A gripper head swivels half a turn and back, and a striker on its turntable must meet one of two dampers at each end. It lies between the table and the gripper mount, which share two M8 screws 25 mm either side of the axis and two 6 mm dowels, also at 25 mm, on the line square to the screws; tubes and leads need a 14 mm way through the middle. The damper rods are 8 mm thick and parallel, and at each end of the swing the line through the two screws stands square to them. Pushed home, their ends lie 35 mm to one side of the axis, and they run 47 mm either side of it, centred 4 mm below the table. Each blow is put at 500 N. Volume: 120 a year.

One lug can serve both dampers if its two flanks lie 35 mm either side of the axis. Half a turn then brings the other flank to the other rod. So the piece is a disc 70 mm across with a lug just as wide, reaching 54 mm out. Its outer corners have 3 mm radii, which leaves the flank flat up to 51 mm, exactly the rod's outer edge.

At 12 mm thick it covers the rod's full 8 mm. The two M8 screws pass through 9 mm holes. The dowels are pressed into reamed holes and stand out on both sides, so they locate table and mount together. They carry the blow: 500 N at 47 mm is 23.5 N·m, or 470 N on each dowel, besides the 500 N push itself.

The flank first meets the rod at an angle, on its edge, and would dent if soft. I mill it from toughened 42CrMo4, which needs no hardening afterwards.

CAD program (OpenSCAD, mm):

```openscad
// Dog. Lies between table and mount; each flank of its lug strikes one damper. z = 0 is the face on the mount, and the table lies at z = 12

$fn = 96;

eps = 0.01;

CLEARANCE_8 = 9;
HOLLOW = 14;
DOG_T = 12;
DOG_D = 70;
DOG_REACH = 54;
DOG_R = 3;
TABLE_SCREWS = [[0, -25], [0, 25]];
TABLE_DOWELS = [[-25, 0], [25, 0]];
TABLE_DOWEL = 6;


module holes(places, diameter, depth) {
    for (p = places)
        translate([p[0], p[1], -eps])
            cylinder(d = diameter, h = depth + 2 * eps);
}


module outline() {
    hull() {
        circle(d = DOG_D);
        for (side = [-1, 1])
            translate([side * (DOG_D / 2 - DOG_R), DOG_REACH - DOG_R])
                circle(r = DOG_R);
    }
}


module dog() {
    difference() {
        linear_extrude(DOG_T)
            difference() {
                outline();
                circle(d = HOLLOW);
            }
        holes(TABLE_SCREWS, CLEARANCE_8, DOG_T);
        holes(TABLE_DOWELS, TABLE_DOWEL, DOG_T);
    }
}

dog();
```
